Each wheel of a rover needs an outer cover that also takes the drive into its hub: four a year, in abrasive dust.

From the hub's outer face as datum, in mm: the face is 54 in diameter, with four M3 threads, 9 deep, on a 48 circle. A spigot of 40.95 diameter rises 2 from it, with a bearing inside.

The drive arrives through a plastic coupling ring, 40 in diameter and 5.5 thick, lying between heights 2.25 and 7.75. Two opposite lugs, 8 wide, reach 24.5 from the axis, midway between screws. The ring must be free to slide 0.5 either way along the lugs. The motor's shaft ends at height 7.5, and the hub can shift 0.3 towards it. The torque is 4.8 N m at most.

One piece does both jobs: a closed cup keeps dust from the bearing, and a slot across its rim catches the coupling's lugs.

The cup is turned from 6061-T6, 54 mm across to match the hub. Its 41 mm bore fits over the spigot, which centres it, and is 8 mm deep. That gives the coupling ring 0.25 mm at each face, and leaves 0.5 to the shaft's end, or 0.2 when the hub has shifted. The end wall is 1.5 mm.

The slot is then milled, 8.1 mm wide and 50.1 long with 2 mm corners, so the lugs have 0.1 across and 0.5 of float each way. It lies at 45° to the four 3.4 mm screw holes, where the rim is unbroken; about 1.9 mm of wall remains outside it. At 4.8 N m each lug pushes with some 112 N.

The part in build123d (millimetres):

```python
"""Hub cap."""

import math
from build123d import *

CLEAR = {1.6: 1.8, 2: 2.4, 2.5: 2.9, 3: 3.4, 4: 4.5, 5: 5.5}  # ISO 273 clearance holes
EDGE = 0.3
SPOKES = 4
HUB_D = 54
HUB_PILOT = 41
HUB_PCD = 48
HUB_SPIGOT = 2
FLOAT, LUG_W, LUG_PLAY, LUG_R, LUG_ROUND, LUG_ANGLE = 0.5, 8, 0.1, 24.5, 2, 45
OLDHAM_T = 5.5
OLDHAM_PLAY = 0.25
CAP_ROOM, CAP_WALL = HUB_SPIGOT + OLDHAM_T + 2 * OLDHAM_PLAY, 1.5
CAP_L = CAP_ROOM + CAP_WALL
HUB_CAP = ([(HUB_D, 0, EDGE), (HUB_D, CAP_L, EDGE)], [(HUB_PILOT, 0, EDGE), (HUB_PILOT, CAP_ROOM), (0, CAP_ROOM), (0, CAP_L)])


def chamfered(section):
    """The outside and the inside of a turned section as (radius, z), with their chamfers cut."""
    outside, inside = section
    loop = [(d / 2, z, *c) for d, z, *c in outside + inside[::-1]]
    cut = []
    for k, (r, z, *c) in enumerate(loop):
        near = (loop[k - 1], loop[(k + 1) % len(loop)])
        cut.append([(r + (p[0] - r) * c[0] / math.dist(p[:2], (r, z)), z + (p[1] - z) * c[0] / math.dist(p[:2], (r, z))) for p in near] if c else [(r, z)])
    return sum(cut[:len(outside)], []), sum(cut[len(outside):], [])[::-1]


def half_section(section):
    outside, inside = chamfered(section)
    return Face(Wire.make_polygon([(r, 0, z) for r, z in outside + inside[::-1]]))


def lug_slot():
    with BuildSketch() as slot:
        RectangleRounded(2 * (LUG_R + FLOAT) + LUG_PLAY, LUG_W + LUG_PLAY, LUG_ROUND, rotation=LUG_ANGLE)
    return slot.sketch


with BuildPart() as cap:
    revolve(half_section(HUB_CAP), Axis.Z)
    extrude(lug_slot(), CAP_ROOM, mode=Mode.SUBTRACT)
    with PolarLocations(HUB_PCD / 2, SPOKES):
        Hole(CLEAR[3] / 2)

result = cap.part
```
